Clear plastic shields keep a rider's hands out of a lift truck's mast, and eight of these small brackets hold them to the two uprights, 1,200 a year. Each stands on the flat rear face of an upright; the 5 mm shield lies flat against its outer side, in line with the upright's outer side, and is held 26.9 mm behind the rear face by an M6 x 16 screw with a 1.6 mm washer. A lift cylinder passes 30 mm inside that outer side, and one bracket alone must bear a 500 N sideways push at its screw.

I laser cut the lug from 9.53 mm S235 and weld its end to the upright. Shield and washer take up 6.6 mm of the screw, so 9.4 mm of thread is left. The lug is just thicker than that: the whole thread holds, and no tip stands out toward the cylinder, which stays about 20 mm away.

The lug is 30 mm high and reaches 40.9 mm back, 14 mm past the screw. A 500 N push on the 26.9 mm lever gives 13.4 N m at the weld, or 30 MPa. The two free corners are rounded to 8 mm.

The M6 thread is cut in the lug itself, because a nut behind it would be hard to reach once the mast is built.

CAD program (build123d, mm):

```python
"""Shield lug. y runs forward from the truck's rear face, so the upright's rear face is y = 1222.85 (MAST_REAR); x = 0 is the middle of the lug's thickness, z = 0 the screw's height."""

from build123d import *

T_LUG = 9.53
AXLE_Y = 1280
CHANNEL_D = 114.3
MAST_REAR = AXLE_Y - CHANNEL_D / 2
SHIELD_SCREW_Y = 1196
SHIELD_LUG_H = 30
WAY = {"x": Vector(1, 0, 0), "y": Vector(0, 1, 0), "z": Vector(0, 0, 1)}


def level(axis, at):
    """The sketch plane across an axis; its coordinates are (y, z), (x, z) or (x, y)."""
    return {"x": Plane.YZ.offset(at), "y": Plane.XZ.offset(-at), "z": Plane.XY.offset(at)}[axis]


def outline(points, plane):
    """A closed sketch; a third number rounds that corner."""
    with BuildSketch(plane) as sketch:
        Polygon(*[p[:2] for p in points], align=None)
        for u, v, *radius in points:
            if radius and radius[0]:
                fillet(sketch.vertices().sort_by_distance((u, v, 0))[0], radius[0])
    return sketch.sketch


def circles(d, spots, plane):
    with BuildSketch(plane) as sketch:
        with Locations(*spots):
            Circle(d / 2)
    return sketch.sketch


def plate(axis, a, b, points, mode=Mode.ADD):
    """An outline, extruded along the axis from a to b."""
    extrude(outline(points, level(axis, a)), amount=abs(b - a), dir=WAY[axis] * (b - a), mode=mode)


def rods(d, axis, a, b, spots=((0, 0),), mode=Mode.ADD):
    extrude(circles(d, spots, level(axis, a)), amount=abs(b - a), dir=WAY[axis] * (b - a), mode=mode)


def holes(d, axis, a, b, spots=((0, 0),)):
    rods(d, axis, a, b, spots, Mode.SUBTRACT)


def span(middle, size):
    return (middle - size / 2, middle + size / 2)


def make_shield_lug():
    low, high = span(0, SHIELD_LUG_H)
    with BuildPart() as part:
        plate("x", *span(0, T_LUG), [(SHIELD_SCREW_Y - 14, low, 8), (MAST_REAR, low), (MAST_REAR, high), (SHIELD_SCREW_Y - 14, high, 8)])
        holes(6, "x", *span(0, T_LUG), [(SHIELD_SCREW_Y, 0)])
    return part.part


result = make_shield_lug(*())
```
